This is the upper bearing of a small shaft that turns a robot's hand through 90 degrees and back, every few seconds.

Take the top face of the aluminium housing as datum. The seat is a 23 mm bore, 21 mm deep, which ends on a ledge where the bore narrows to 21 mm. The shaft's journal is 11.93 mm and reaches from the ledge up to 10 mm below the datum. Below the ledge the shaft carries a pinion 20 mm across, which can enter only through this same bore. Between journal and pinion is a 15 mm collar, its top 0.15 mm below the ledge; when the shaft is pushed up, the collar bears on this bearing's lower end. A flat plate is screwed on the datum face afterwards.

Radial load is up to 300 N in work, and 1,100 N if the hand jams. There is a little grease and no later lubrication. We need 400 a year, replaceable at a depot without a press.

The pinion has to pass the seat first, so this bearing goes in last and must come out by hand. A slip fit settles that: 22.96 mm in the 23 mm bore, with a small chamfer to start it.

Nothing then holds it except its ends. I make it 20.9 mm long, so it stands on the ledge and the plate above keeps it there with 0.1 mm to spare. Its lower end also stops the shaft's collar, and the plate takes that push. With the plate and the hand off, the shaft pushed up from below lifts the sleeve out. The journal uses only the lower half; the rest is there to reach the plate.

The bore is 12 mm, which leaves 0.07 mm running clearance. Over about 10.5 mm of contact the pressure is 300 N / (11.93 × 10.5) = 2.4 MPa in work and 8.8 MPa in a jam. Phosphor bronze takes both and tolerates slow turning with little grease. Outside and bore are turned in one chucking so that they run true to each other; then the sleeve is parted off and faced to length.

The part in FreeCAD (millimetres):

```python
"""Wrist sleeve. The upper bearing. It slips in after the pinion, and the arm's end plate keeps it on its shoulder.

z = 0 is the lower end, on the ledge 21 mm below the housing's top face, and z runs up. Only GEAR_ROOM_HIGH counts from that face.
"""

import FreeCAD as App
import Part
from FreeCAD import Vector

Z = Vector(0, 0, 1)
SPINDLE_D = 12
WRIST_SLEEVE_D = 23
GEAR_ROOM_HIGH = -21


def turned(profile):
    """A body of revolution about the z axis through (radius, height) corners."""
    points = [Vector(r, 0, z) for r, z in profile]
    face = Part.Face(Part.makePolygon(points + points[:1]))
    return face.revolve(Vector(0, 0, 0), Z, 360)


WRIST_SLEEVE_L = -GEAR_ROOM_HIGH - 0.1
WRIST_SLEEVE = [(WRIST_SLEEVE_D / 2 - 0.3, 0), (WRIST_SLEEVE_D / 2 - 0.02, 0.4), (WRIST_SLEEVE_D / 2 - 0.02, WRIST_SLEEVE_L)]

sleeve = turned([(SPINDLE_D / 2, 0), *WRIST_SLEEVE, (SPINDLE_D / 2, WRIST_SLEEVE_L)])

result = sleeve
Part.show(result)
```
